In each of the two nips of a ribbon printer, a free-turning roller presses five woven ribbons, 20 mm wide, 0.5 mm thick and 144 mm over all, onto a driven steel roller 70 mm in diameter; this part is that roller's soft surface, and must grip all five even if their thickness varies. It covers an aluminium core 44 mm in diameter and 200 mm long, with the ribbons' middle 4 mm off the core's. Springs press with about 145 N in all and can bring the core's axis as near as 64.3 mm to the steel roller's, while a cam draws it back to 68.3 mm for threading; the ribbons are dry, run at up to 440 mm/s, and the order is for 120 a year.

A hard roller would rest on the thickest ribbon and let the others slip. Polyurethane gives way under each ribbon and wears slowly. It is moulded onto the core, which is first blasted and coated with a bonding agent, so the cover cannot creep round or lengthwise as a pushed-on sleeve might.

The outside diameter of 60 mm follows from the travel. With a ribbon in the nip the axes stand 35 + 0.5 + 30 = 65.5 mm apart. That leaves 1.2 mm for squeeze and wear before the springs lose their hold on the ribbons, and a gap of 68.3 − 65 = 3.3 mm for threading when the cam is turned.

On the 44 mm core this makes a layer 8 mm thick. Even a difference of a whole ribbon's thickness, 0.5 mm, would squeeze it by only about 6%. The polyurethane can bear that, but whether the springs can squeeze it so far depends on its hardness, which must be fixed before it is ordered: about 60 Shore A. Such a cover gives way by roughly 0.25 mm under 145 N shared by five ribbons, and still grips them all if one is 0.2 mm thicker; at 90 Shore A it would give way by less than 0.1 mm. A difference of the full 0.5 mm would put nearly all the force on the thickest ribbon and let the others slip, so ribbons that differ so much must not be run together. The cover runs the core's full 200 mm and reaches at least 24 mm past the outer ribbons; its outer edges are chamfered by 1 mm.

The part in CadQuery (millimetres):

```python
"""Pressure cover."""

import cadquery as cq

PRESS_D = 60
PRESS_CORE_D = 44
PRESS_L = 200

# a tube with both outer ends chamfered
result = (
    cq.Workplane("XY")
    .workplane(offset=-PRESS_L / 2)
    .circle(PRESS_D / 2)
    .extrude(PRESS_L)
    .faces("<Z or >Z")
    .edges()
    .chamfer(1)
    .cut(
        cq.Workplane("XY")
        .workplane(offset=-PRESS_L / 2)
        .circle(PRESS_CORE_D / 2)
        .extrude(PRESS_L)
    )
)
```
